A force coil works inside a soft steel cup with a magnet in it. The cup's top is open, and its field must not reach steel parts or samples nearby. Design what closes it.

The cup is 36 mm across outside and 26.4 mm inside. A slot 16 mm wide crosses its rim, and a lever runs through the slot with its top 1 mm below the rim. The lever moves 0.2 mm up and down there and must never be touched. Two M2 threads in the rim lie 15.6 mm from the centre, on the line square to the slot; their screw heads are 3.8 mm across. Another part passes 6 mm above the rim, and the heads must stay below it too. The room is dry and indoors. 3,000 a year.

To hold the field in, the closure has to be soft magnetic steel, and nothing needs it to be more than flat. It is DC01 sheet, 1.5 mm thick, laser-cut, tumbled and nickel-plated against rust. With 2 mm screw heads on top it takes 3.5 of the 6 mm available. The flat underside lies on the rim and leaves the lever its 1 mm, of which it uses 0.2.

A disc of the cup's own 36 mm would leave only 1.2 mm of metal outside the screw holes, less than the sheet's thickness. So the plate is 40 mm long on the line of the screws and 36 mm the other way, with 17 mm corner radii. That leaves 3.2 mm outside each hole. The holes are 2.4 mm for the M2 screws.

CAD program (CadQuery, mm):

```python
"""Pot lid."""

import cadquery as cq

POT_D = 36
POT_BORE = 26.4
POT_LID_T, POT_LID_SCREWS = 1.5, [(s * (POT_D + POT_BORE) / 4, 0) for s in (-1, 1)]

r = POT_D / 2

result = (
    cq.Workplane("XY")
    .box(2 * (r + 2), 2 * r, POT_LID_T, centered=(True, True, False))
    .edges("|Z")
    .fillet(r - 1)
    .faces(">Z")
    .workplane(origin=(0, 0, 0))
    .pushPoints(POT_LID_SCREWS)
    .hole(2.4)
)
```
